- Spacer round a bolt that clamps an instrument's head to its cabinet through a hollow plinth tube.
- The tube is 25 mm square with 2 mm walls, 21 mm wide inside. The bolt crosses it squarely in the middle, and the tube's holes are cut to suit the sleeve.
- Stack from the top: 3 mm head floor, the 25 mm tube, 2 mm deck, then a rail with an M6 thread. Both sheets have 6.6 mm holes.
- Bolt: M6, tightened to about 9 kN (20.1 mm² × 450 MPa).
- The clamping force must not flatten the tube.
- Becomes part of the head frame before that is coated. Indoor use.
- Four to a product, 2,400 a year.

Without a sleeve, 9 kN of bolt force would press on the middle of a 2 mm wall that spans 21 mm, and the tube would dish. The sleeve carries the force from the head floor straight to the deck.

Its length is the tube's height, 25 mm, so both ends are flush and both sheets bear on it. The bore is 7 mm: the bolt passes with 0.5 mm all round, and the 6.6 mm holes in the sheets do the locating.

The outside diameter follows from the load. At 12 mm the section is 74.6 mm², which gives 9,000 / 74.6 = 121 MPa, about half the yield of S235. At 10 mm it would be 225 MPa, with nearly nothing left.

It is plain steel tube, sawn to length. It is welded into the plinth and powder coated with the head frame.

The part in CadQuery (millimetres):

```python
"""Plinth sleeve."""

import cadquery as cq

POST = 25
PLINTH_SLEEVE = (7, 12)


def make_ring(bore, d, high):
    return cq.Workplane("XY").circle(d / 2).circle(bore / 2).extrude(high)


result = make_ring(*PLINTH_SLEEVE, POST)
```
